You are designing the body of a small three-jaw chuck that spins at 2,500 rpm among chips. Zero is its seat on the spindle, positive toward the work.

- Spindle: seat 25 across, pilot 16 x 7, M14 x 1 from 9 to 22. A 6 mm hexagon key reaches it from the front.
- Scroll ring: 25 mm bore, turning on the body from 3 to 29.5. Its 52 mm boss carries a spiral up to 31.5. Its 57 mm shoulder faces forward at 8.9. A 25 x 1.2 circlip holds it from behind.
- Jaws: three at 120 degrees, sliding radially, 7.96 wide. Side grooves from 33.49 to 36.21 leave a 4.1 neck. Their teeth reach down to 29.8.
- A loose 5 mm bar holds the body against 11 N m while the ring is tightened.

Each jaw may push outward with 1,400 N. Stay within 65 mm across. 1,500 bodies are needed yearly.

One piece has to centre the spindle, the scroll and the jaws. Seat, pilot bore, thread and hub are therefore finished in one chucking. The 42CrMo4 bar is bought at 30 HRC, because a later quench could warp the slotted body. The guides wear sooner than hardened ones would.

The hub is 24.98 mm, for 0.02 mm of play in the ring. Round the ring's boss a 52.5 mm recess leaves 0.25 mm a side and a 2.25 mm skirt under the 57 mm outside.

Three slots, 8 mm wide, run out through the coned nose, so the cutter passes right through. Lips 2.7 mm high enter the jaws' grooves, which are ground to suit them.

Three blind 5.1 mm sockets for the bar lie in the solid nose between the slots. Only 0.8 mm is left ahead of and behind each one, but the bar pushes sideways, into thick metal. The 13 mm bore lets the key through.

The part in build123d (millimetres):

```python
"""Chuck body."""

from math import cos, radians, sin
from build123d import *

EDGE = 0.5  # broken edges
PLAY = 0.02
BAR_HOLE = 5.1
DOT_D, DOT_PITCH = 1.2, 2  # one, two or three dots pair each jaw with its slot
HUB_CLIP = dict(groove=23.9, thick=1.2, back=3, lug=4.4, wide=4, gap=4.2, hole=2)  # DIN 471 25 x 1.2
CLIP_PLAY, CLIP_LAND = 0.1, 1.7  # of the groove over its circlip, and the shaft left beyond it
REGISTER_D = 16
REGISTER_L = 7
NOSE_THREAD = 14
BODY_D, BODY_BACK, FLOOR = 57, 9, 29.5  # the skirt ends at the floor of the slots
FACE, FACE_D = FLOOR + 9, 44
HUB_D, BODY_BORE, BODY_TAP_L, RECESS_D, RECESS_R = 25, 13, 24, 52.5, 2
SLOT_W, THROAT_W, LIP_Z, LIP_H = 8, 4.5, 4, 2.7  # slots, and their guide lips above the floor
SOCKET_Z, SOCKET_END = FLOOR + 5.65, 12  # blind bar sockets in the solid nose, between the slots
SLOT_DOTS = (15, 7)
JAWS = 3
LOW_STEP = 11
STEP_H = 4
JAW_H = LOW_STEP + 2 * STEP_H
SOCKET_ANGLES = [(n + 0.5) * 360 / JAWS for n in range(JAWS)]
RIB_H = 2
ROOT_GAP = 0.3
TOOTH_ROOT = RIB_H + ROOT_GAP


def polar(r, angle):
    return Vector(r * cos(radians(angle)), r * sin(radians(angle)))


def dot_places(number, x, y=0):
    return [Vector(x, y + (k - (number - 1) / 2) * DOT_PITCH) for k in range(number)]


def slot_dots():
    return [place.rotate(Axis.Z, n * 360 / JAWS) for n in range(JAWS) for place in dot_places(n + 1, *SLOT_DOTS)]


hub, r, roof = (HUB_D - PLAY) / 2, BODY_D / 2, FLOOR + TOOTH_ROOT
with BuildPart() as body:
    with BuildSketch(Plane.XZ) as half:  # hub, recess for the scroll, skirt, coned nose, bore, thread, register
        Polygon((REGISTER_D / 2 + EDGE, 0), (hub - EDGE, 0), (hub, EDGE), (hub, roof),
                (RECESS_D / 2, roof), (RECESS_D / 2, BODY_BACK), (r - EDGE / 2, BODY_BACK),
                (r, BODY_BACK + EDGE / 2), (r, FLOOR), (FACE_D / 2, FACE), (BODY_BORE / 2, FACE),
                (BODY_BORE / 2, BODY_TAP_L), (NOSE_THREAD / 2, BODY_TAP_L), (NOSE_THREAD / 2, REGISTER_L + EDGE),
                (REGISTER_D / 2, REGISTER_L + EDGE), (REGISTER_D / 2, EDGE), align=None)
        fillet([half.vertices().sort_by_distance((x, roof))[0] for x in (hub, RECESS_D / 2)], RECESS_R)
        with Locations((HUB_CLIP["groove"] / 2, CLIP_LAND)):
            Rectangle(1, HUB_CLIP["thick"] + CLIP_PLAY, align=Align.MIN, mode=Mode.SUBTRACT)
    revolve(axis=Axis.Z)
    for width, z, height in ((SLOT_W, 0, LIP_Z), (THROAT_W, LIP_Z, LIP_H), (SLOT_W, LIP_Z + LIP_H, JAW_H)):
        with Locations((0, 0, FLOOR + z)), PolarLocations(0, JAWS):
            Box(BODY_D, width, height, align=(Align.MIN, Align.CENTER, Align.MIN), mode=Mode.SUBTRACT)
    for angle in SOCKET_ANGLES:
        with Locations(Plane(polar(r, angle) + (0, 0, SOCKET_Z), z_dir=polar(1, angle))):
            Hole(BAR_HOLE / 2, r - SOCKET_END)
    with Locations((0, 0, FACE)), Locations(*slot_dots()):
        Cone(0, DOT_D / 2, DOT_D / 2, align=(Align.CENTER, Align.CENTER, Align.MAX), mode=Mode.SUBTRACT)

result = body.part
```
